Small turned parts travel on this tray. A robot picks them from above and sets them back; an operator lifts the whole tray off by hand.

- Part: head 16 mm across, stem 4 mm across and 4.5 mm long with a 0.4 mm chamfer; up to 0.1 kg. Twenty to a tray, heads at least 20 mm apart, lying flat on it.
- The tray lies on a flat seat, 198 × 186 mm. The stems must not touch the seat.
- Two pins stand beside the seat: 8 mm at (−105, −76) and 10 mm at (105, 76), from its middle. They taper from 2 mm above the seat.
- It must seat one way only.
- It rides on a turntable whose axis lies 135 mm from the tray's middle, along y. Keep within 260 mm of that axis and at least 25 mm away from it.
- 40 a year.

Twenty heads of 16 mm with 20 mm between them need a pitch of at least 36 mm. I take five by four at 39 × 38 mm, which leaves 23 and 22 mm.

The tray is a plain 6061 aluminium plate, 228 × 190 × 4.76 mm and about 0.55 kg. At 4.76 mm it is just thicker than the 4.5 mm stem, so the heads lie flat and no stem touches the seat. It reaches 15 mm past the seat at left and right, to take in the pins beside it. Its corners stay within 256 mm of the turntable's axis.

The places are 4.3 mm holes with a 0.4 mm lead-in, which helps a stem that arrives off centre. The pin holes are 8.2 and 10.2 mm. Turned by half a turn, the small hole meets the large pin and the tray will not go down.

The outline is laser-cut. Pin holes and places are drilled in one jig, so the grid is true to the pins on every tray. Six spare 7 mm holes lie along the sides.

The part in CadQuery (millimetres):

```python
"""Pallet."""

import cadquery as cq

LEAD_IN = 0.4
PALLET = dict(size=(228, 190), t=4.76, pitch=(39, 38), count=(5, 4), hole=4.3, pin=(105, 76), pin_play=0.2, spare_hole=7, eye_y=55)
PIN = dict(ds=(8, 10))  # unequal, so that a pallet seats one way only


def pallet_pins(y=0):
    return [(k * PALLET["pin"][0], y + k * PALLET["pin"][1]) for k in (-1, 1)]


x, y = PALLET["pin"]
pallet = (
    cq.Workplane("XY")
    .box(*PALLET["size"], PALLET["t"], centered=(True, True, False))
    .edges("|Z")
    .fillet(3)
    .faces(">Z")
    .workplane(origin=(0, 0, 0))
    .pushPoints([(k * x, k * v) for k in (-1, 1) for v in (-y, 0, PALLET["eye_y"])])
    .hole(PALLET["spare_hole"])
)
for place, d in zip(pallet_pins(), PIN["ds"]):
    pallet = pallet.pushPoints([place]).hole(d + PALLET["pin_play"])
pallet = pallet.rarray(*PALLET["pitch"], *PALLET["count"]).cskHole(PALLET["hole"], PALLET["hole"] + 2 * LEAD_IN, 90)

result = pallet
```
